A small servo's last reduction, 3.23 : 1, needs a pinion that turns at 200 rpm on a fixed, greased 1.99 mm pin and passes on 0.8 N m at stall. Measured from its lower end, it drives a 42-tooth steel wheel (module 0.4, 20 degrees, shift -0.4) on 11 mm centres from 0 to 4.2 mm, and carries a 2.3 mm thick wheel from 4.6 to 6.9 mm that must never slip on it; another gear turns 0.05 mm below it and a thrust face lies at 7.0 mm. The volume is 100,000 a year.

The ratio and centres give 13 teeth of module 0.4. A shift of +0.4 keeps the roots from being undercut and matches the wheel's -0.4. The tooth load is 0.8 / 0.0026, about 300 N, so the pinion is case-hardening steel, turned from bar, reamed, hobbed and hardened.

The same teeth run the full 6.9 mm, but over the top 2.3 mm they are shortened from 6.3 to 5.6 mm across. This stub presses into a toothed hole in the wheel, so torque passes through the teeth and not by friction. The full teeth below form the shoulder on which the wheel seats, and a 0.3 mm chamfer leads the stub in.

The bore is 2.02 mm. That gives 0.03 mm of running play on the pin, less what pressing and hardening close. About 1.25 mm of steel remains between bore and tooth roots.

The part in FreeCAD (millimetres):

```python
"""Third pinion."""

import math

import FreeCAD as App
import Part
from FreeCAD import Vector


class Teeth:
    def __init__(self, module, count, shift, backlash):
        self.module = module
        self.count = count
        self.shift = shift
        self.backlash = backlash

    @property
    def pitch_r(self):
        return self.module * self.count / 2

    @property
    def tip_r(self):
        return self.pitch_r + self.module * (1 + self.shift)

    @property
    def root_r(self):
        return self.pitch_r - self.module * (1.25 - self.shift)


PRESSURE_ANGLE, BACKLASH, SHIFT = 20, 0.015, 0.4
PINION_3 = Teeth(0.4, 13, SHIFT, BACKLASH)
LEAD_IN = 0.3
FACE_ROOM = 0.35
PINION_BORE = 2.02  # reamed 0.02 over, for what pressing and hardening close; with the teeth's backlash, 0.9 degree of play at the output
GEAR_1_Z, WHEEL_1_H, WHEEL_2_H, WHEEL_3_H, GEARS_TOP = -1.15, 1.2, 1.2, 2.3, 8.85
LARGE_STUB_D = 5.6
WHEEL_2_Z = GEAR_1_Z + WHEEL_1_H + FACE_ROOM
PINION_3_Z = WHEEL_2_Z + WHEEL_2_H + FACE_ROOM
PINION_3_H = GEARS_TOP - PINION_3_Z


def polar(r, degrees, z=0):
    return Vector(r * math.cos(math.radians(degrees)), r * math.sin(math.radians(degrees)), z)


def section(points):
    """Half a section, as (radius, z), of something round about the Z axis."""
    corners = [Vector(r, 0, z) for r, z in points]
    return Part.Face(Part.makePolygon(corners + corners[:1]))


def half_tooth(teeth, r):
    """Half the angle that an involute tooth covers at radius r, in degrees."""
    angle = math.radians(PRESSURE_ANGLE)
    roll = math.acos(min(1, teeth.pitch_r * math.cos(angle) / r))
    thickness = teeth.module * (math.pi / 2 + 2 * teeth.shift * math.tan(angle)) - teeth.backlash
    return math.degrees(thickness / (2 * teeth.pitch_r) + math.tan(angle) - angle - math.tan(roll) + roll)


def flank(teeth, tip_r):
    """One flank from root to tip, as (radius, angle from the tooth's middle)."""
    start = max(teeth.pitch_r * math.cos(math.radians(PRESSURE_ANGLE)), teeth.root_r + 0.3 * teeth.module)
    involute = [(r, half_tooth(teeth, r)) for r in (start, (start + tip_r) / 2, tip_r)]
    foot = 0.6 * involute[0][1] + 0.4 * 180 / teeth.count
    return [(teeth.root_r, foot), *involute]


def toothed(teeth, z=0, tip_r=None):
    """The outline of a spur gear, one tooth on +x."""
    side, pitch = flank(teeth, tip_r or teeth.tip_r), 360 / teeth.count
    edges = []
    for k in range(teeth.count):
        middle = k * pitch
        rising, falling = ([polar(r, middle + way * a, z) for r, a in side] for way in (-1, 1))
        next_root = polar(side[0][0], middle + pitch - side[0][1], z)
        edges += [
            Part.LineSegment(rising[0], rising[1]).toShape(),
            Part.Arc(rising[1], rising[2], rising[3]).toShape(),
            Part.Arc(rising[3], polar(side[-1][0], middle, z), falling[3]).toShape(),
            Part.Arc(falling[3], falling[2], falling[1]).toShape(),
            Part.LineSegment(falling[1], falling[0]).toShape(),
            Part.LineSegment(falling[0], next_root).toShape(),
        ]
    return Part.Face(Part.Wire(edges))


teeth = PINION_3
height = PINION_3_H
stub_d = LARGE_STUB_D
stub_h = WHEEL_3_H
stub_on_top = True

end, inward = (height, -1) if stub_on_top else (0, 1)
r = stub_d / 2
gear = toothed(teeth, 0 if stub_on_top else stub_h).extrude(Vector(0, 0, height - stub_h))
stub = toothed(teeth, height - stub_h if stub_on_top else 0, r).extrude(Vector(0, 0, stub_h))
gear = gear.fuse(stub).removeSplitter()

lead_in = section([(r - LEAD_IN, end), (r + LEAD_IN, end), (r + LEAD_IN, end + inward * 2 * LEAD_IN)])
gear = gear.cut(lead_in.revolve(Vector(0, 0, 0), Vector(0, 0, 1), 360))
gear = gear.cut(Part.makeCylinder(PINION_BORE / 2, height + 2, Vector(0, 0, -1)))

result = gear
Part.show(result)
```
